Two of these posts, 16,000 a year, hold the bridge of a small gear movement at its distance from the main plate and in register with it, so that jewelled bearings in both stay in line. Counting from the plate's rear face, the plate is 1.5 mm thick toward the front and has a 3.0 mm hole. The bridge begins 3.1 mm to the rear, is 1.2 mm thick and also has a 3.0 mm hole. The bridge must come off from behind for service and return to the same place. In front of the plate 1.4 mm is free, and behind it 6.5 mm all round the post's axis. Loads are a few newtons when the gauge is struck.

Everything here depends on two spigots and two shoulders running true to each other, so the post is turned, tapped and parted from brass C360 bar in one chucking.

The front spigot is 3.03 mm and is pressed into the plate for good; its last 0.2 mm tapers to 2.85 mm as a lead-in, and it ends flush. The rear spigot is 2.97 mm, so the bridge slips off and finds its place again. It is 1.0 mm long, 0.2 mm less than the bridge is thick, so the screw head clamps the bridge and not the post.

Between them the body is 4.5 mm in diameter and 3.1 mm long, which gives each plate a shoulder about 0.75 mm wide. An M2 thread runs right through. A 4 mm screw enters it by 3.8 mm.

The model, in CadQuery:

```python
"""Pillar. Its axis is z, which points to the front; the plate's rear face is at z = 14.8, not at 0."""

import cadquery as cq

RUN = 0.03
PRESS = 0.02
UNGROUND = 0.01  # more interference on a seat that is only turned
PLATE_T = 1.5
PLATE_Z = 14.8
BRIDGE_T = 1.2
BRIDGE_Z = 10.5
PILLAR_D = 4.5
PILLAR_SEAT = 3
PILLAR_THREAD = 2
PLATE_TOP = PLATE_Z + PLATE_T
BRIDGE_TOP = BRIDGE_Z + BRIDGE_T


def steps(start, *lengths):
    """The outline of a stepped shaft from (diameter, where it ends)."""
    outline = []
    for d, end in lengths:
        outline += [(d, start), (d, end)]
        start = end
    return outline


def section(outline, bore=0):
    """The half section inside a turned outline, down to a through bore; bore None: the outline is closed."""
    inside = [] if bore is None else [(bore, outline[-1][1]), (bore, outline[0][1])]
    return cq.Workplane("XZ").polyline([(d / 2, z) for d, z in outline + inside]).close()


PILLAR = steps(BRIDGE_Z + 0.2, (PILLAR_SEAT - RUN, BRIDGE_TOP), (PILLAR_D, PLATE_Z), (PILLAR_SEAT + PRESS + UNGROUND, PLATE_TOP - 0.2)) + [(PILLAR_SEAT - 0.15, PLATE_TOP)]

pillar = section(PILLAR, PILLAR_THREAD).revolve(360, (0, 0, 0), (0, 1, 0))

result = pillar
```
